- Holds a small geared motor in line with a lead screw, inside a robot's gripper.
- Datum: the motor's axis at its front face.
- Motor: 14 mm pilot, 2 mm high; four M3 threads on a 26 mm circle at 45°; 205 g; 1.1 N m.
- Housing: a channel 42 mm wide, with its floor 17 mm below the axis and its lid 17 mm above. One M3 screw comes through each side wall, 4 mm above the axis and 4 mm ahead of the motor's face.
- A coupling, 14 mm across, starts 9 mm ahead of that face.
- A flat lead, 6.5 mm wide, runs past at 14.7 mm above the axis, centred 13 mm to one side. It must lift out with the motor in place.
- Dry and closed in. 60 a year.

All the features lie in one outline except two side threads, so this is a plate: 8 mm 6061, its outline milled and its pilot hole bored to 14 H8 in one setting, then drilled and tapped. A laser cut can be 0.2 mm out in this thickness, too coarse for the pilot and for the width's fit in the channel. It takes 8 of the 9 mm before the coupling, and gives the side screws enough edge for an M3 thread.

It measures 41.9 × 33 mm. The width leaves 0.1 mm in the channel, so the walls centre the motor across the gripper. The height leaves 0.5 mm at floor and lid, so the lid never bears on it.

The motor's 1.1 N m comes to 1.1 / 0.042 = 26 N at each side, little for an M3 screw.

For the lead, one upper corner has a notch 4 mm deep and 13 mm wide. It is open toward the lid; a closed hole would trap the lead.

The model, in CadQuery:

```python
"""Motor mount. From the motor's axis at its front face, x points up to the lid and z ahead to the coupling."""

from math import cos, radians, sin
import cadquery as cq


def toward(point, length, angle):
    """The point that lies so far from another, at that angle."""
    return point[0] + length * cos(radians(angle)), point[1] + length * sin(radians(angle))


def ring(d, count, start=0):
    return [toward((0, 0), d / 2, start + 360 * k / count) for k in range(count)]


PITCH = {2.5: 0.45, 3: 0.5, 4: 0.7, 5: 0.8, 6: 1, 8: 1.25, 10: 1.5, 12: 1.75}
CORE = {2.5: 2.05, 3: 2.5, 4: 3.3, 5: 4.2, 6: 5, 8: 6.8, 10: 8.5, 12: 10.2}
CLEAR = {2.5: 2.9, 3: 3.4, 4: 4.5, 5: 5.5, 6: 6.6, 8: 9, 10: 11, 12: 12.5}
MOUNT_THREAD = (3, 6)
HAND_W = 40
HAND_WALL = 3
HAND_MID = HAND_W / 2
MOTOR_ROOM = (-79, -23, 21)
MOUNT_X = (-38, -30)
MOUNT_SCREW_Z = 24
MOTOR_PILOT = 14
MOTOR_SCREWS = ring(26, 4, 45)


def frame(origin, z, x=(1, 0, 0)):
    return cq.Location(cq.Plane(origin, x, z))


def pilot_depth(size, depth):
    return round(depth + 3 * PITCH[size], 1)


def tap(body, size, depth, places):
    """Blind threads, with the core hole and the drill's point behind them."""
    r, deep = CORE[size] / 2, pilot_depth(size, depth)
    hole = (
        cq.Workplane("XZ")
        .polyline([(0, 0), (0, -deep - 0.6 * r), (r, -deep), (r, -depth), (size / 2, -depth), (size / 2, 0)])
        .close()
        .revolve(360, (0, 0), (0, 1))
        .val()
    )
    for place in places:
        body = body.cut(cq.Workplane(obj=hole.moved(place)))
    return body


LID_Z = HAND_W - HAND_WALL
MOUNT_T, MOUNT_W, MOUNT_H = MOUNT_X[1] - MOUNT_X[0], 2 * MOTOR_ROOM[2] - 0.1, LID_Z - HAND_WALL - 1
MOUNT_TAPS = [frame((MOUNT_SCREW_Z - HAND_MID, side * MOUNT_W / 2, MOUNT_T / 2), (0, side, 0)) for side in (-1, 1)]


def make_motor_mount():
    # open to the lid: the lead is laid in, and lifts out
    lead = (
        cq.Workplane("XY")
        .center(MOUNT_H / 2, MOUNT_W / 2)
        .rect(8, 26)
        .extrude(MOUNT_T)
        .edges("|Z")
        .fillet(2)
    )
    mount = (
        cq.Workplane("XY")
        .rect(MOUNT_H, MOUNT_W)
        .extrude(MOUNT_T)
        .cut(lead)
    )
    bores = (
        cq.Workplane("XY")
        .circle(MOTOR_PILOT / 2)
        .pushPoints(MOTOR_SCREWS)
        .circle(CLEAR[3] / 2)
        .extrude(MOUNT_T)
    )
    return tap(mount.cut(bores), *MOUNT_THREAD, MOUNT_TAPS)


result = make_motor_mount()
```
